Camera gimbals hang under the drone's belly from this mount. A gimbal brings four M4 screws on an 80 mm circle, at 45° to the aircraft's axis, and plugs into an M16 panel socket on the centre, which has a 21 mm flange below and a nut above.

The mount lies against a flat on the belly about 110 mm across, with a 32 mm hole in its middle that gives the socket's nut room. Four M4 screws go up through it into nuts in the frame, 16 mm fore and aft of the centre and 31 mm to each side; nothing of them may stand proud, as the gimbal seats there. The belly has a 5 mm drain hole 30 mm ahead of the centre, which must stay open.

Allow for a 10 kg payload at 7.2 g on landing. It flies in rain. 200 a year.

On landing the gimbal pulls with 10 × 9.81 × 7.2 = 706 N, or 177 N a screw. Each gimbal screw sits only 12.6 mm from a frame screw, so the plate bends over a very short span. What sets its thickness is the thread: 4 mm gives an M4 one full diameter. The gimbal's screws may reach in no further than that, as the belly's skin lies right above them.

It is a 92 mm disc of 6061-T6, cut by laser, then tapped and countersunk in a jig, and anodised against rain. The disc leaves 6 mm of metal outside the 80 mm circle's centres.

The frame screws have 9.2 mm countersinks, so their heads lie flush under the gimbal. Four 18 mm windows on a 30 mm radius take out weight between the screws, and the front one falls exactly under the belly's drain. But a gimbal with a closed top caps that window, and 7 mm of closed rim would shut the water in, so a slot 6 mm wide runs from the front window out through the rim. Its section of 6 × 4 = 24 mm² is more than the 20 mm² of the 5 mm drain. The frame screws would also take the disc turned half round, so it must be fitted with the slot forward. The centre hole is 16.2 mm for the socket's thread.

CAD program (CadQuery, mm):

```python
"""Gimbal plate. Four M4 on an 80 mm circle take a gimbal; its socket sits in the middle"""

import cadquery as cq

SIDES = (1, -1)
CLEAR = {2.5: 2.9, 3: 3.4, 3.5: 3.9, 4: 4.5, 5: 5.5}  # clearance holes
GIMBAL_PLATE, GIMBAL_TAP_R, GIMBAL_SOCKET, GIMBAL_WINDOW = (92, 4), 40, 16, (30, 18)  # the windows' circle radius and diameter
GIMBAL_SCREWS, GIMBAL_COUNTERSINK = [(x * 16, y * 31) for x in SIDES for y in SIDES], 9.2
DRAIN_SLOT = 6  # width; it lets the belly's drain run out of the front window when a gimbal caps it

diameter, thick = GIMBAL_PLATE
drain = (
    cq.Workplane("XY")
    .box(diameter / 2, DRAIN_SLOT, thick, centered=(False, True, False))
    .translate((GIMBAL_WINDOW[0], 0, 0))
)
disc = (
    cq.Workplane("XY")
    .circle(diameter / 2)
    .extrude(thick)
    .faces(">Z")
    .workplane(origin=(0, 0, thick))
    .hole(GIMBAL_SOCKET + 0.2)
    .polarArray(GIMBAL_TAP_R, 45, 360, 4)
    .hole(4)
    .polarArray(GIMBAL_WINDOW[0], 0, 360, 4)
    .hole(GIMBAL_WINDOW[1])
    .cut(drain)
    .faces("<Z")
    .workplane(origin=(0, 0, 0))
    .pushPoints(GIMBAL_SCREWS)
    .cskHole(CLEAR[4], GIMBAL_COUNTERSINK, 90)
)

result = disc
```
